- Holds one end of three 18650 cells in a handle. The same piece serves at both ends of the cage, so 100,000 a year.
- Datum: the contact board's face, on the handle's axis.
- Cells: 18.4 mm across, centred 10.9 mm out at 60, 180 and 300°, put in from the side. The plus button is 6.6 mm across and 1.2 mm high.
- On the board, under each cell: a contact 7 mm across and 1.4 mm high, or a spring 7 mm across, which holds the cell's end 6 mm off the board.
- Three hexagonal pillars, 4.5 mm across flats, 16 mm out at 0, 120 and 240°. Their ends stand 1.2 mm off the board, on this part; M2.5 screws or rods pass through.
- Wires of 1.4 mm on the axis and 0.8 mm at 8 mm out, toward 0°.
- A liner of 41.2 mm bore slides over the cage and must not rub on the cells.
- A reversed cell must not make contact. The part must not feed a fire.

I mould it in flame-retardant PC-ABS, which insulates and forms all the pockets at once.

The base is a disc 40.8 mm across. The cells reach only 40.2 mm, so the liner rides on the disc and not on them.

The disc is 2 mm thick, with a 7.8 mm slot at each cell. The contact lies 0.6 mm below its top. A plus button is 1.2 mm high and reaches it; a flat end, 18.4 mm wide, rests on the disc and stays off.

Three lobes rise to 10 mm between the cells, with 0.15 mm of play at each side, and leave the outside open for loading. They are hollow, with walls of 1.2 mm. The pillars stand inside, on a 1.2 mm floor.

The gate is on a flat 0.6 mm below the rim, so its stub can't scrape the liner.

The part in build123d (millimetres):

```python
"""Cell guide. z = 0 against its contact board"""

from math import cos, radians, sin, tan
from build123d import *

BOLT_R = 16
TIE_ANGLES = (0, 120, 240)
CELL_D = 18.4
CELL_R, CELL_ANGLES = 10.9, (60, 180, 300)
CAGE_D = 40.8
TAP_WIRE_X = 8  # the wire that senses the lower link between the cells
GUIDE_H, GUIDE_WALL, GUIDE_FLOOR = 10, 1.2, 1.2
GUIDE_FLAT = CAGE_D / 2 - 0.6  # takes the gate, whose vestige then stays clear of the grip's liner
GUARD_H, GUARD_SLOT = 2, 7.8
FROM_FLOOR = (Align.CENTER, Align.CENTER, Align.MIN)


def polar(radius, angle):
    return radius * cos(radians(angle)), radius * sin(radians(angle))


def around(radius, angles):
    return [polar(radius, angle) for angle in angles]


def corners(points):
    """The edges' ends round an outline. A third value on a point is a corner radius, or a chamfer if it is negative."""
    for before, point, after in zip(points[-1:] + points[:-1], points, points[1:] + points[:1]):
        here, size = Vector(*point[:2]), point[2] if len(point) > 2 else 0
        back, ahead = ((Vector(*other[:2]) - here).normalized() for other in (before, after))
        half = radians(back.get_angle(ahead) / 2)
        run = size / tan(half) if size > 0 else -size
        crown = [here + (back + ahead).normalized() * (size / sin(half) - size)] if size > 0 else []
        yield [here + back * run, *crown, here + ahead * run] if size else [here]


def outline(points):
    """A face in the XY plane from its corners."""
    turns, edges = list(corners(points)), []
    for turn, following in zip(turns, turns[1:] + turns[:1]):
        if len(turn) > 1:
            edges.append(Edge.make_three_point_arc(*turn) if len(turn) == 3 else Edge.make_line(*turn))
        if (following[0] - turn[-1]).length > 1e-6:
            edges.append(Edge.make_line(turn[-1], following[0]))
    face = Face(Wire(edges))
    return face if face.normal_at().Z > 0 else -face


def oblong(xs, ys, radius=0):
    return outline([(xs[0], ys[0], radius), (xs[1], ys[0], radius), (xs[1], ys[1], radius), (xs[0], ys[1], radius)])


def beyond(y):
    """What a flat at that y takes off a round piece."""
    return oblong((-y, y), (y, 2 * y))


def annulus(inner, outer):
    return Face(Wire.make_circle(outer / 2), [Wire.make_circle(inner / 2)])


def at_height(z, face):
    return face.moved(Location((0, 0, z)))


def cell_slots(width):
    """One for each cell, open to the outside."""
    with BuildSketch() as sketch:
        with Locations(*[Rot(0, 0, angle) * Pos(CELL_R + 10, 0) for angle in CELL_ANGLES]):
            SlotCenterToCenter(20, width)
    return sketch.sketch


def guide_lobe(inset=0):
    """One of the three lobes between the cells; inset, the hollow in it."""
    with BuildSketch() as sketch:
        add(annulus(2 * (CELL_R + inset), CAGE_D - 0.2 - 2 * inset))
        add(cell_slots(CELL_D + 0.3 + 2 * inset), mode=Mode.SUBTRACT)
        add(beyond(GUIDE_FLAT - 0.1 - inset), mode=Mode.SUBTRACT)
        fillet(sketch.vertices(), 1.2 - inset / 2)
    return sketch.faces().sort_by(Axis.Y)[-1]


with BuildPart() as lobe:
    extrude(at_height(GUARD_H, guide_lobe()), GUIDE_H - GUARD_H, taper=0.8)
with BuildPart() as hollow:
    extrude(at_height(GUIDE_H, -guide_lobe(GUIDE_WALL)), GUIDE_H - GUIDE_FLOOR, taper=0.8)
    fillet(hollow.edges().group_by(Axis.Z)[0], 0.3)
with BuildPart() as part:
    Cylinder(CAGE_D / 2, GUARD_H, align=FROM_FLOOR)
    extrude(cell_slots(GUARD_SLOT), GUARD_H, mode=Mode.SUBTRACT)
    extrude(beyond(GUIDE_FLAT), GUARD_H, mode=Mode.SUBTRACT)
    with PolarLocations(0, len(CELL_ANGLES)):
        add(lobe.part)
        add(hollow.part, mode=Mode.SUBTRACT)
    with Locations(*around(BOLT_R, TIE_ANGLES)):
        Hole(1.4)
    with Locations((0, 0), (TAP_WIRE_X, 0)):  # for the return wire and the tap wire
        Hole(1.5)

result = part.part
```
